- An end stop for an air cylinder's piston, one in each face: 6,000 a year.
- Datum: the floor of its seat in the piston. The seat is 28 mm in diameter and 2 mm deep, undercut to 29 mm over the lowest 0.8 mm.
- The stroke ends when the struck metal face is 4 mm above the datum. One of these faces has an 18.6 mm hole in its middle.
- A 16 mm rod passes through the front one; a screw flange of 13.6 mm sits inside the rear one.
- It stops 32 kg at 300 mm/s, with up to 1,370 N of thrust and weight behind it. The metal faces have 2 mm before they meet.
- Air arrives outside the stop and must push on the whole 40 mm piston from the start.
- Greased surroundings, -20 to 70 °C.
- It must stay in its seat without glue.

The stop has to absorb ½ × 32 × 0.3² = 1.44 J plus the work of the thrust within 2 mm. A ring of TPU, 95 Shore A, does this: 25 mm outside, 19 mm inside and 4 mm thick. It lands outside the 18.6 mm hole, and 1.5 mm around it in the seat gives it room to bulge. I estimate 1.6 mm of squeeze in the worst case, to be tested.

A bead of 28.8 × 0.7 mm snaps into the undercut and holds the ring without glue.

Pressed against a flat face, a plain ring would shut the air out of its middle. Only the area outside 25 mm, 766 of 1,257 mm², would then push. Four notches, 2 mm wide and 0.7 mm deep, cross the face and let the air in.

At 6,000 a year a small injection mould pays. The walls have 1° of draft, and the mould parts at the top of the bead.

The part in FreeCAD (millimetres):

```python
"""Bumper. Origin: the floor of its seat."""

import math
import FreeCAD as App
import Part
from FreeCAD import Vector

BUMPER_OD, BUMPER_ID, BUMPER_T = 25, 19, 4
BUMPER_DRAFT = 1  # degrees
BEAD_D, BEAD_T = 28.8, 0.7
VENTS, VENT_W, VENT_DEPTH = 4, 2, 0.7

lean = math.tan(math.radians(BUMPER_DRAFT))
bead = Part.makeCylinder(BEAD_D / 2, BEAD_T)
wall = Part.makeCone(BUMPER_OD / 2, BUMPER_OD / 2 - lean * (BUMPER_T - BEAD_T), BUMPER_T - BEAD_T,
                     Vector(0, 0, BEAD_T))
bore = Part.makeCone(BUMPER_ID / 2, BUMPER_ID / 2 - lean * BUMPER_T, BUMPER_T)
bumper = bead.fuse(wall).cut(bore)

# notches let the air reach the whole piston
notch = Part.makeBox(BUMPER_OD / 2, VENT_W, VENT_DEPTH,
                     Vector(BUMPER_OD / 4, -VENT_W / 2, BUMPER_T - VENT_DEPTH))
for i in range(VENTS):
    bumper = bumper.cut(notch.rotated(Vector(0, 0, 0), Vector(0, 0, 1), i * 360 / VENTS))

result = bumper.removeSplitter()
Part.show(result)
```
